A battery pack must not rattle in its pocket when a floor robot bumps over door sills.

- The pack weighs 200 g. It is 70 mm long, 38 mm wide and 38 mm high, and rests on a cover below.
- Its long upper edges are rounded to 9 mm, and its end edges to 3 mm.
- The pocket's flat roof is 1.4 mm above the pack.
- The pack goes in from below, and the cover's screws then close the pocket. A technician must be able to change the pack.
- The pack gets warm in charging.
- Each robot has one pack; 60,000 robots a year.

The gap is 1.4 mm, so a 2 mm foam pad is squeezed by 0.6 mm and holds the pack down on the cover. Foam takes up the tolerances of pack and pocket without loading the cells hard, and it yields easily as the cover is screwed on.

The rounded edges leave a flat of 64 × 20 mm on top of the pack. The pad is 60 × 18 mm and lies wholly on that flat, so its edges do not curl over the curves and peel. Corners of 2 mm radius also help against peeling. It is die cut from sheet.

CAD program (CadQuery, mm):

```python
"""Battery pad."""

import cadquery as cq

BATTERY_SIZE = (70, 38, 38)

foam = (
    cq.Workplane("XY")
    .box(BATTERY_SIZE[0] - 10, 18, 2, centered=(True, True, False))
    .edges("|Z")
    .fillet(2)
)

result = foam
```
